An air piston runs in this tube and drives a glue pump, 30 mm each way at up to 60 mm/s, on air at up to 0.6 MPa. The piston is 12 mm thick, for a 50 mm bore, and slides on a PTFE band and an O-ring. Each end of the tube is closed by a cover with a 49.9 mm spigot, 6 mm long, that carries a 47 × 2 O-ring and stops the piston. Four M6 tie rods on a 48 mm square clamp the covers against the tube's ends. It stands above a hot tank, under a vented cover, and 200 are wanted a year.

Length is a sum: 30 mm of stroke, 12 mm of piston and two 6 mm spigots make 54 mm. It sets the stroke directly, so the ends are faced to size.

Pressure asks for little. A 2.5 mm wall sees 0.6 × 25 / 2.5 = 6 MPa. The wall is there for a firm, square seat under the covers, and at 55 mm outside the tube still clears the tie rods by 3.4 mm.

Drawn 6061 tube needs no boring from solid. The bore is honed to 50 mm and hard anodised, since a soft aluminium surface would wear under the sliding ring.

An O-ring on a cover stands about 51 mm across before it enters. Both ends of the bore therefore open to 51.6 mm, so the ring is inside before it is squeezed. The chamfer stands at 30° to the axis and is 1.4 mm long. At 45° it would be only 0.8 mm long: too steep for an O-ring, which its inner edge can cut. That edge is also polished smooth before the tube is anodised. The chamfer still ends short of the ring's groove, which begins 1.5 mm inside the tube. The tube is the same both ways round and cannot be fitted wrongly.

The part in CadQuery (millimetres):

```python
"""Cylinder tube."""

import math
import cadquery as cq

SEAL_CONE = 30  # lead-ins for seals, in bores
STROKE = 30
AIR_BORE = 50
END_FLANGE = 16
END_H = 22
AIR_PISTON_H = 12
TUBE_WALL = 2.5
TUBE_L = STROKE + AIR_PISTON_H + 2 * (END_H - END_FLANGE)
TUBE_MOUTH = AIR_BORE + 1.6  # lead-in for the O-rings, its inner edge polished smooth

lead = 0.5  # chamfer
r = AIR_BORE / 2 + TUBE_WALL
mouth_depth = (TUBE_MOUTH - AIR_BORE) / 2 / math.tan(math.radians(SEAL_CONE))

result = (
    cq.Workplane("XZ")
    .polyline([
        (TUBE_MOUTH / 2, 0),
        (r - lead, 0),
        (r, lead),
        (r, TUBE_L - lead),
        (r - lead, TUBE_L),
        (TUBE_MOUTH / 2, TUBE_L),
        (AIR_BORE / 2, TUBE_L - mouth_depth),
        (AIR_BORE / 2, mouth_depth),
    ])
    .close()
    .revolve(360, (0, 0, 0), (0, 1, 0))
)
```
